- Cover for the jaw guide of a small gripper; it also keeps two loose pivot pins in their holes. Datum: its rear rim, heights forward.
- Rim: meets a band of 32 x 15.5 mm. On each broad side the band has a lip 4.6 mm wide, 6.3 mm from the mid-plane, whose rear edge lies 1.2 mm behind the rim. The housing's shoulder lies 2.6 mm behind the rim.
- Guide inside: 29.8 x 13.4 mm, 12.2 mm high. Outside each cheek it has a channel 5 mm wide, with its floor 4.5 mm from the mid-plane.
- Pins end 6.6 mm from the mid-plane, at 3.9 mm height.
- Two jaws, 7 mm thick, slide out 3.2 mm through the narrow sides, from 5.9 mm height upward. Their necks, from 9.0 to 11.6 mm, are only 4.2 mm thick. Closed, the jaws' outer faces stand 14.9 mm from the middle.
- Customer's fingers start at 14.4 mm height.
- A separate cover, 8 x 10.5 mm, fills the middle of the front. Its two legs lie in the guide's channels and reach 5.25 mm from the mid-plane.
- Pushed on by hand, no tools; 10,000 a year.

It carries no working load, so it is a PA6 moulding with 0.9 mm walls and 0.5° of draft. It is 13.4 mm high, which covers the guide and stays clear of the fingers. Its broad walls lie close outside the pin ends, so the pins cannot leave.

A slot 7.3 mm wide runs across the front and down the narrow sides for the jaws. Small tongues close it to 4.6 mm beside the jaws' thin necks, which keeps the gap small. They pass 0.1 mm outside the closed jaws, so the cap goes on and comes off only with the jaws closed. An opening of 8.4 by 10.9 mm takes the centre cover.

Four ribs inside the broad walls run on past the rim as claws and hook 0.4 mm behind the band's lips. The claws are short, and the broad walls meet the guide after 0.15 mm, so the band's long sides must spring outward for most of it. The snap force has to be tested. The windows and claws need slides in the mould.

The model, in FreeCAD:

```python
"""Cap. Along z, from its rear rim; x runs along the jaws' travel, y through the thickness.

BAND_END, CAP_END and the places SHOULDER_X, CAP_WINDOW_X, CAP_TONGUE_X and CLAW_X count from the gripper's rear face; the rim lies at BAND_END.
"""

from math import radians, tan
import FreeCAD as App
import Part
from FreeCAD import Vector

WIDTH = 32
THICK = 15.5
FACET_Z, FACET_BACK = 4.35, 0.5  # the narrow sides fall back toward the broad faces
EDGE_R = 0.3
SHOULDER_X, BAND_END, CAP_END = 35, 37.6, 51
DRAFT = 0.5
LATCH_PLAY = 0.15
CATCH_Z = 1.4
CAP_WALL, CAP_SLOT, CAP_WINDOW_X = 0.9, 7.3, 43
CAP_TONGUE_X, CAP_TONGUE_L, CAP_TONGUE_GAP = 47.8, 1.9, 4.6
LIP_Z = 6.3
COVER_W, COVER_H, COVER_T, COVER_R, COVER_SEAM = 8, 10.5, 0.8, 0.8, 0.2
RIB_Y, RIB_T = 1.8, 0.9
CLAW_Z, CLAW_X = 5.55, 35.2  # the ribs run on as claws
HOOK = 0.45
HOOK_LAND, HOOK_PLAY = 0.25, 0.05


def outline(width, thick):
    """Corners of the body's section: a rectangle with faceted narrow sides."""
    back = FACET_BACK * (thick / 2 - FACET_Z) / (THICK / 2 - FACET_Z)
    half = [(width / 2 - back, -thick / 2), (width / 2, -FACET_Z), (width / 2, FACET_Z), (width / 2 - back, thick / 2)]
    return [Vector(y, z, 0) for y, z in half + [(-y, -z) for y, z in half]]


def inward(p, q):
    """Unit normal of the side from p to q, into the outline."""
    return Vector(p.y - q.y, q.x - p.x, 0).normalize()


def inset(points, distance):
    """Corners of the outline with every side moved inward."""
    moved = []
    for i, p in enumerate(points):
        a, b = inward(points[i - 1], p), inward(p, points[(i + 1) % len(points)])
        moved.append(p + (a + b) * (distance / (1 + a.dot(b))))
    return moved


def body_section(height):
    """The drafted section at a height, its outer corners rounded."""
    shrink = height * tan(radians(DRAFT))
    radius = EDGE_R - shrink
    points = inset(outline(WIDTH, THICK), shrink)
    centres = inset(points, radius)
    corners = []
    for i, (p, c) in enumerate(zip(points, centres)):
        if abs(p.y) > FACET_Z + 1:
            following = points[(i + 1) % len(points)]
            corners.append((c - inward(points[i - 1], p) * radius,
                            c + (p - c).normalize() * radius,
                            c - inward(p, following) * radius))
        else:
            corners.append((p,))
    edges = []
    for corner, following in zip(corners, corners[1:] + corners[:1]):
        if len(corner) == 3:
            edges.append(Part.Arc(*corner).toShape())
        edges.append(Part.makeLine(corner[-1], following[0]))
    return Part.Wire(edges).translated(Vector(0, 0, height))


def cap_skin():
    return Part.makeLoft([body_section(0), body_section(CAP_END - BAND_END)], True, True)


def cap_room():
    """The room for the guide."""
    height = CAP_END - CAP_WALL - BAND_END
    shrink = height * tan(radians(DRAFT))
    corners = outline(WIDTH - 2 * CAP_WALL, THICK - 2 * CAP_WALL)
    slabs = []
    # each slab lies between two opposite sides of the outline
    for p, q in zip(corners[:4], corners[1:5]):
        normal = inward(p, q)
        half = -p.dot(normal)
        along = (q - p).normalize() * WIDTH
        up = Vector(0, 0, height)
        points = [normal * -half - along, normal * half - along,
                  normal * (half - shrink) + up - along, normal * (shrink - half) + up - along]
        slabs.append(Part.Face(Part.makePolygon(points + points[:1])).extrude(along * 2))
    room = slabs[0]
    for slab in slabs[1:]:
        room = room.common(slab)
    room = room.removeSplitter().Solids[0]
    return room.makeFillet(EDGE_R, [e for e in room.Edges if e.CenterOfMass.z > 0.01])


def cap_ribs():
    """Four ribs that run on as claws, and catch behind the band's lips."""
    wall, roof = THICK / 2 - CAP_WALL + 0.1, CAP_END - COVER_T - BAND_END
    back, catch, end = LIP_Z - HOOK_PLAY, SHOULDER_X + CATCH_Z - LATCH_PLAY - BAND_END, CLAW_X - BAND_END
    lean = tan(radians(DRAFT))
    profile = [(wall, 0), (wall, roof), (CLAW_Z - (roof - end) * lean, roof), (CLAW_Z, end),
               (back, end), (back + HOOK, catch - HOOK_LAND), (back + HOOK, catch), (back, catch), (back, 0)]
    reach = RIB_Y + RIB_T
    ribs = []
    for side in (1, -1):
        points = [Vector(-reach, side * y, z) for y, z in profile]
        bar = Part.Face(Part.makePolygon(points + points[:1])).extrude(Vector(2 * reach, 0, 0))
        for x in (RIB_Y, -RIB_Y):
            top, bottom = RIB_T / 2 + roof * lean, RIB_T / 2 + (end - 1) * lean
            points = [Vector(x - bottom, -THICK / 2, end - 1), Vector(x + bottom, -THICK / 2, end - 1),
                      Vector(x + top, -THICK / 2, roof), Vector(x - top, -THICK / 2, roof)]
            blade = Part.Face(Part.makePolygon(points + points[:1])).extrude(Vector(0, THICK, 0))
            ribs.extend(bar.common(blade).Solids)
    return ribs


def cap_window():
    """The opening in each narrow side, round the jaw's foot."""
    window = Part.makeBox(2 * WIDTH, CAP_SLOT, CAP_END - CAP_WINDOW_X,
                          Vector(-WIDTH, -CAP_SLOT / 2, CAP_WINDOW_X - BAND_END))
    for y in (CAP_TONGUE_GAP / 2, -CAP_TONGUE_GAP / 2 - 2):
        tongue = Part.makeBox(2 * WIDTH, 2, CAP_TONGUE_L,
                              Vector(-WIDTH, y, CAP_TONGUE_X - BAND_END - CAP_TONGUE_L / 2))
        window = window.cut(tongue)
    return window


def cover_seat():
    width, height = COVER_W + 2 * COVER_SEAM, COVER_H + 2 * COVER_SEAM
    seat = Part.makeBox(width, height, 2 * COVER_T,
                        Vector(-width / 2, -height / 2, CAP_END - BAND_END - 2 * COVER_T))
    upright = [e for e in seat.Edges if e.BoundBox.ZLength > COVER_T]
    return seat.makeFillet(COVER_R + COVER_SEAM, upright)


cap = cap_skin().cut(cap_room())
cap = cap.cut(cap_window())
cap = cap.cut(cover_seat())
cap = cap.multiFuse(cap_ribs()).removeSplitter()

result = cap
Part.show(result)
```
